Two position switches have to slide along the outside of an air cylinder and stay where they are clamped. Design the rail for them. It spans two M4 tapped holes, one in each end cover, drilled square to the rail and 126.5 mm apart; that distance varies by 0.5 mm either way from one cylinder to the next. A 3 mm spacer stands on each hole. The switch brackets are 18 mm long, hook over a 6 mm round bar and are clamped on it by screws. Loads are only the weight of the switches, a tug on a lead and the odd knock. The surroundings are a welding line, with damp and spatter.

The brackets ask for 6 mm round bar and the covers for flat eyes, so the simplest rail is a length of bright rod with its ends pressed flat and pierced. Welded or screwed-on lugs would add pieces and joints. Steel S355 stands the flattening and the clamp screws' points, and zinc plating keeps off rust.

Each end is flattened to 2.4 mm over 9 mm of length, and spreads to 11.8 mm wide. That leaves 3.5 mm of metal beside the eye. The section's area stays almost the same, so the press only moves metal sideways.

The eyes are 4.8 mm for M4 screws. The two together take up 0.8 mm either way, more than the 0.5 mm that the cylinders vary. Between the tapers 103 mm stays round for the brackets. The whole rod is 135.5 mm long.

The part in build123d (millimetres):

```python
"""Switch rod. Along z from its middle; the ends are hammered flat across x."""

from build123d import *

TUBE_L = 118
HEAD_GAP = 0.5
RAIL_HOLE_Z = 4
RAIL_D = 6
RAIL_END = 4.5
RAIL_FLAT_L = 9
RAIL_EYE_D = 4.8  # lets the tapped holes lie 0.5 nearer or farther apart
RAIL_FLAT_T, RAIL_FLAT_W, RAIL_BLEND_L = 0.4 * RAIL_D, 1.96 * RAIL_D, 1.2 * RAIL_D
RAIL_L = HEAD_GAP + TUBE_L + 2 * (RAIL_HOLE_Z + RAIL_END)

end = RAIL_L / 2
with BuildPart() as rail:
    Cylinder(RAIL_D / 2, RAIL_L - 2 * (RAIL_FLAT_L + RAIL_BLEND_L))
    for side in (1, -1):
        with BuildSketch(Plane.XY.offset(side * (end - RAIL_FLAT_L - RAIL_BLEND_L))):
            Circle(RAIL_D / 2)
        with BuildSketch(Plane.XY.offset(side * (end - RAIL_FLAT_L))) as flat:
            SlotOverall(RAIL_FLAT_W, RAIL_FLAT_T, rotation=90)
        loft(ruled=True)
        extrude(flat.sketch, amount=side * RAIL_FLAT_L)
        with Locations((0, 0, side * (end - RAIL_END))):
            Cylinder(RAIL_EYE_D / 2, RAIL_D, rotation=(0, 90, 0), mode=Mode.SUBTRACT)

result = rail.part
```
